Please design the body of a fanless servo motor; it holds the stator, joins both end shields and carries off about 180 W, partly to still air and partly through its front end to the machine. Measure from its front end, with 90° on top, seen from the rear.

- Length 180 mm, within a 155 mm square. M10 bolts on a 165 mm circle, at the four corners, pass outside it and need 10 mm around their centres.
- Shield spigots of 124.92 mm enter 7 mm at each end. Their M6 screws reach 12 mm in, on a 142 mm circle: front at 60, 120, 240 and 300°, rear at 30, 150, 210 and 330°.
- Stator: 125.2 to 125.31 mm across, from 60 to 130 mm, put in from the rear; 28 N m. Winding heads are 118 mm across.
- On top: a 4 mm dowel at 84; an M4 earth screw at 142; a sealed plug box centred at 152, with M3 screws on a 31.75 mm square; a 16 mm grommet at 155.5; 2 mm plate pins at 16 and 88, 6 mm right of centre.

We need 1,500 a year.

The body has one section from end to end, so I extrude it in 6063-T6, saw it and bore it from both ends. The section is a 140 mm square with hollow corners, which leave 11.7 mm beside each bolt's centre. Twenty-four grooves, 4 mm deep, add roughly a quarter to the outline for cooling. They lie beside the corners, where the metal is deep; the section's thinnest wall is 7.5 mm, at the middle of each flat. At the ends each M6 thread lies under a groove, with 1.5 mm of metal between them.

The rear bore is 125 mm H7 down to 60 mm from the front. There the extruded 123 mm bore is left as a 1 mm shoulder for the stator. The fit is at least 0.16 mm tight, so the housing goes on hot, and friction takes the torque. The front register is bored to 125 mm for 8 mm.

The M6 threads are 14 mm deep. The plug box's M3 holes are blind, with about 1.4 mm of floor, so they can't leak.

CAD program (CadQuery, mm):

```python
"""Housing. Its front end is z = 0, and z points to the rear.

The places named _AT are counted from the motor's mounting face, 16 mm ahead of that end; PLATE_AT's x counts to the left, seen from the rear.
"""

import math
import cadquery as cq

SQUARE = 140
SPIGOT_LENGTH = 7
TIE_CIRCLE = 142
FRONT_TIES, REAR_TIES = (60, 120, 240, 300), (30, 150, 210, 330)
TIE_THREAD = 14
PITCH = {2.5: 0.45, 3: 0.5, 4: 0.7, 6: 1, 8: 1.25}
TAP_DRILL = {2.5: 2.05, 3: 2.5, 4: 3.3, 6: 5, 8: 6.8}
DRILL_POINT = 140
FLANGE_THICK = 16
HOUSING_AT, HOUSING_LENGTH = FLANGE_THICK, 180
ARM_HALF, HOLLOW_RADIUS = 46, 14
FIN_WIDTH, FIN_PITCH, FIN_DEPTH, FINS = 2.2, 6, 4, 3
EXTRUDED_BORE, STATOR_D = 123, 125
LEAD_HOLE, LEAD_BEVEL, LEAD_HOLE_AT, EARTH_AT = 16, 0.7, 171.5, 158  # under the plug box, where the housing is left bare for the earth lug
PLATE_SIZE, PLATE_AT, PLATE_PIN_EDGE = (40, 77, 0.8), (-6, 68), 2.5
PLATE_PIN, PLATE_PIN_LENGTH = 2, 4  # round head grooved pins to ISO 8746
STACK_AT = 76
DOWEL_D = 4
DOWEL_AT = 100
BOX_AT = 168
POWER_HOLES = 31.75


def polar(radius, angle):
    return radius * math.cos(math.radians(angle)), radius * math.sin(math.radians(angle))


def on_circle(diameter, angles):
    return [polar(diameter / 2, a) for a in angles]


def on_square(pitch):
    return [(x * pitch / 2, y * pitch / 2) for x, y in ((1, 1), (-1, 1), (-1, -1), (1, -1))]


def slope(angle):
    return math.tan(math.radians(angle))


def turned(points):
    """A body of revolution about z from (radius, z) corners."""
    return cq.Workplane("XZ").polyline(points).close().revolve(360, (0, 0), (0, 1))


def drill_depth(size, thread):
    return thread + 3 * PITCH[size]


def drill_tip(diameter):
    return diameter / 2 / slope(DRILL_POINT / 2)


def drilled(diameter, depth):
    """A blind hole, from z = 0 downward."""
    return turned([(0, 0), (diameter / 2, 0), (diameter / 2, -depth), (0, -depth - drill_tip(diameter))])


def tapped(size, thread):
    """A blind tapped hole, from z = 0 downward."""
    core, depth = TAP_DRILL[size], drill_depth(size, thread)
    return turned([(0, 0), (size / 2, 0), (size / 2, -thread), (core / 2, -thread), (core / 2, -depth), (0, -depth - drill_tip(core))])


def sunk(body, plane, spots, hole):
    """The body with the hole cut at each spot of the plane."""
    tools = cq.Workplane(plane).pushPoints(spots).eachpoint(lambda spot: hole.val().moved(spot), True)
    return body.cut(tools)


def round_corners(body, reach, radius):
    """Rounds the lengthwise edges that lie at this reach from the middle, in x or y."""
    return body.edges("|Z").filter(lambda e: abs(max(abs(e.Center().x), abs(e.Center().y)) - reach) < 0.01).fillet(radius)


PLATE_PINS = [(0, way * (PLATE_SIZE[1] / 2 - PLATE_PIN_EDGE)) for way in (-1, 1)]
HOUSING_PIN_HOLES = [(-PLATE_AT[0] - x, PLATE_AT[1] + y - HOUSING_AT) for x, y in PLATE_PINS]
HOUSING_BOX_HOLES = [(x, BOX_AT + y - HOUSING_AT) for x, y in on_square(POWER_HOLES)]
BOX_THREAD = 6.2

top = SQUARE / 2
gap = FIN_PITCH - FIN_WIDTH

# the frame, with a hollow at each corner
housing = (
    cq.Workplane("XY").rect(SQUARE, 2 * ARM_HALF).extrude(HOUSING_LENGTH)
    .union(cq.Workplane("XY").rect(2 * ARM_HALF, SQUARE).extrude(HOUSING_LENGTH))
)

# the gaps between the fins
gap_centres = [ARM_HALF - FIN_WIDTH - k * FIN_PITCH - gap / 2 for k in range(FINS)]
gaps = (
    cq.Workplane("XY")
    .pushPoints([(sx * x, sy * (top - FIN_DEPTH / 2)) for x in gap_centres for sx in (-1, 1) for sy in (-1, 1)])
    .rect(gap, FIN_DEPTH)
    .extrude(HOUSING_LENGTH)
)
housing = housing.cut(gaps).cut(gaps.rotate((0, 0, 0), (0, 0, 1), 90))

housing = round_corners(housing, ARM_HALF, HOLLOW_RADIUS)
housing = round_corners(housing, top - FIN_DEPTH, 1.5)
housing = round_corners(housing, top, 0.9)

# the bore
housing = housing.cut(turned([
    (0, 0),
    (STATOR_D / 2 + 0.6, 0),
    (STATOR_D / 2, 1.5),
    (STATOR_D / 2, SPIGOT_LENGTH + 1),
    (EXTRUDED_BORE / 2, SPIGOT_LENGTH + 1),
    (EXTRUDED_BORE / 2, STACK_AT - HOUSING_AT),
    (STATOR_D / 2, STACK_AT - HOUSING_AT),
    (STATOR_D / 2, HOUSING_LENGTH - 1.5),
    (STATOR_D / 2 + 0.6, HOUSING_LENGTH),
    (0, HOUSING_LENGTH),
]))

# the tie screws' holes in both ends
front_plane = cq.Plane(origin=(0, 0, 0), xDir=(1, 0, 0), normal=(0, 0, -1))
rear_plane = cq.Plane(origin=(0, 0, HOUSING_LENGTH), xDir=(1, 0, 0), normal=(0, 0, 1))
housing = sunk(housing, front_plane, on_circle(TIE_CIRCLE, FRONT_TIES), tapped(6, TIE_THREAD))
housing = sunk(housing, rear_plane, on_circle(TIE_CIRCLE, REAR_TIES), tapped(6, TIE_THREAD))

# the holes on top; this plane's own x runs along the housing
top_plane = cq.Plane(origin=(0, top, 0), xDir=(0, 0, 1), normal=(0, 1, 0))
housing = sunk(housing, top_plane, [(z, x) for x, z in HOUSING_BOX_HOLES], tapped(3, BOX_THREAD))
housing = sunk(housing, top_plane, [(z, x) for x, z in HOUSING_PIN_HOLES], drilled(PLATE_PIN, PLATE_PIN_LENGTH))
housing = (
    housing.copyWorkplane(cq.Workplane(top_plane))
    .pushPoints([(LEAD_HOLE_AT - HOUSING_AT, 0)])
    .cskHole(LEAD_HOLE, LEAD_HOLE + 2 * LEAD_BEVEL, 90, depth=12)
)
housing = (
    housing.copyWorkplane(cq.Workplane(top_plane))
    .pushPoints([(DOWEL_AT - HOUSING_AT, 0)])
    .hole(DOWEL_D, 12)
)
housing = (
    housing.copyWorkplane(cq.Workplane(top_plane))
    .pushPoints([(EARTH_AT - HOUSING_AT, 0)])
    .hole(4, 12)
)

result = housing
```
